Three of these swing freely under a mower's disc and cut the grass. Each must fold away when it hits a stone or a shoe.

- Pivot: a shoulder 6 mm across and 1.3 mm long, between the disc's underside and a screw head 9 mm across, 54 mm from the disc's axis.
- Disc: radius 66 mm, 3,500 rpm in either direction.
- Cutting circle: at least 140 mm across. At the blades' height the nearest fixed wall is 92 mm from the axis.
- A folded blade must lie wholly under the disc.
- Wet grass, sand, now and then a stone; the owner replaces blades with a hand tool.
- 120,000 a year, and spares.

I blank it from 0.6 mm stainless 420, which hardens to hold an edge and resists rust in wet grass. It is 35 mm long and 18 mm wide. Both long edges are ground at 20 degrees, so it cuts in either direction of rotation.

From the pivot it reaches 25.5 mm outward. Its corners sweep 2 x √(79.5² + 9²) = 160 mm, 12 mm clear of the nearest wall. The tail behind the pivot is 9.5 mm long with its corners cut off. Folded back, it reaches a radius of 64 mm and stays under the disc.

The 6.4 mm hole has 0.4 mm of play on the shoulder, and the thin blade has 0.7 mm in height, so it swings even with some dirt in the joint. At 3,500 rpm its 2.5 g pull outward with about 21 N. That is only a few MPa beside the hole, so thickness is a matter of wear and stones.

The part in build123d (millimetres):

```python
"""Blade."""

import math
from build123d import *

BLADE_SIZE, BLADE_HOLE, BLADE_TAIL, BLADE_BEVEL = (35, 18, 0.6), 6.4, 9.5, 20


def tan(degrees):
    return math.tan(math.radians(degrees))


def inset(corners, by):
    """The outline moved inward, by one distance or by one for each side."""
    n = len(corners)
    by = by if isinstance(by, list) else [by] * n
    turn = math.copysign(1, sum(a[0] * b[1] - a[1] * b[0] for a, b in zip(corners, corners[1:] + corners[:1])))
    ways = [Vector(b[0] - a[0], b[1] - a[1]).normalized() for a, b in zip(corners, corners[1:] + corners[:1])]
    out = []
    for k, (x, y, r) in enumerate(corners):
        u, v = ways[k - 1], ways[k]
        bend = u.cross(v).Z
        move = (v * by[k - 1] - u * by[k]) * (turn / bend) if abs(bend) > 1e-9 else Vector(-v.Y, v.X) * turn * by[k]
        out.append((x + move.X, y + move.Y, r and max(r - math.copysign(1, bend) * turn * (by[k - 1] + by[k]) / 2, 0.4)))
    return out


def rounded(corners, place, blend=False):
    """A closed wire through the corners, each with its radius; with blend, the number is the length of a soft blend."""
    points, runs = [place(x, y) for x, y, _ in corners], []
    for k, p in enumerate(points):
        u, v, r = (points[k - 1] - p).normalized(), (points[(k + 1) % len(points)] - p).normalized(), corners[k][2]
        half = math.radians(u.get_angle(v)) / 2
        back = r if blend or not r else r / math.tan(half)
        a, b = p + u * back, p + v * back
        runs.append((a, b, r and (Edge.make_bezier(a, p, b) if blend else Edge.make_three_point_arc(a, p + (u + v).normalized() * (r / math.sin(half) - r), b))))
    edges = []
    for (_, end, curve), (start, _, _) in zip(runs, runs[1:] + runs[:1]):
        edges += [curve] * bool(curve) + [Edge.make_line(end, start)] * ((end - start).length > 1e-6)
    return Wire(edges)


def level(corners, z, on=Plane.XY):
    return rounded(corners, lambda x, y: on.from_local_coords((x, y, z)))


SIDE = Plane.YZ  # outlines in y and z, heights along x
CUT = Mode.SUBTRACT


class Prism(BasePartObject):
    """An outline at height z0, extruded to z1; it narrows that way by the draft."""

    def __init__(self, corners, z0, z1, draft=1.0, on=Plane.XY, mode=Mode.ADD):
        if draft:
            solid = Solid.make_loft([level(corners, z0, on), level(inset(corners, abs(z1 - z0) * tan(draft)), z1, on)], ruled=True)
        else:
            solid = Solid.extrude(Face(level(corners, z0, on)), on.z_dir * (z1 - z0))
        super().__init__(solid, mode=mode)


class Post(BasePartObject):
    """A round of diameter d at height z0, extruded to z1, at one place or at several; it narrows that way by the draft."""

    def __init__(self, d, z0, z1, draft=0.0, at=(0, 0), on=Plane.XY, mode=Mode.ADD):
        high = abs(z1 - z0)
        feet = [Plane(on.from_local_coords((*p, z0)), on.x_dir, on.z_dir * math.copysign(1, z1 - z0)) for p in (at if isinstance(at, list) else [at])]
        super().__init__(Compound([Solid.make_cone(d / 2, d / 2 - high * tan(draft), high, f) if draft else Solid.make_cylinder(d / 2, high, f) for f in feet]), mode=mode)


BLADE = [(-BLADE_TAIL, -5, 1), (-BLADE_TAIL + 4, -BLADE_SIZE[1] / 2, 1), (BLADE_SIZE[0] - BLADE_TAIL, -BLADE_SIZE[1] / 2, 0.5),
         (BLADE_SIZE[0] - BLADE_TAIL, BLADE_SIZE[1] / 2, 0.5), (-BLADE_TAIL + 4, BLADE_SIZE[1] / 2, 1), (-BLADE_TAIL, 5, 1)]

half, thick = BLADE_SIZE[1] / 2, BLADE_SIZE[2]
with BuildPart() as blade:
    Prism(BLADE, 0, thick, 0)
    Post(BLADE_HOLE, 0, thick, mode=CUT)
    for s in (1, -1):  # both long edges cut
        Prism([(s * half, 0, 0), (s * half, 1, 0), (s * (half - 1 / tan(BLADE_BEVEL)), 1, 0)], -20, 40, 0, SIDE, CUT)

result = blade.part
```
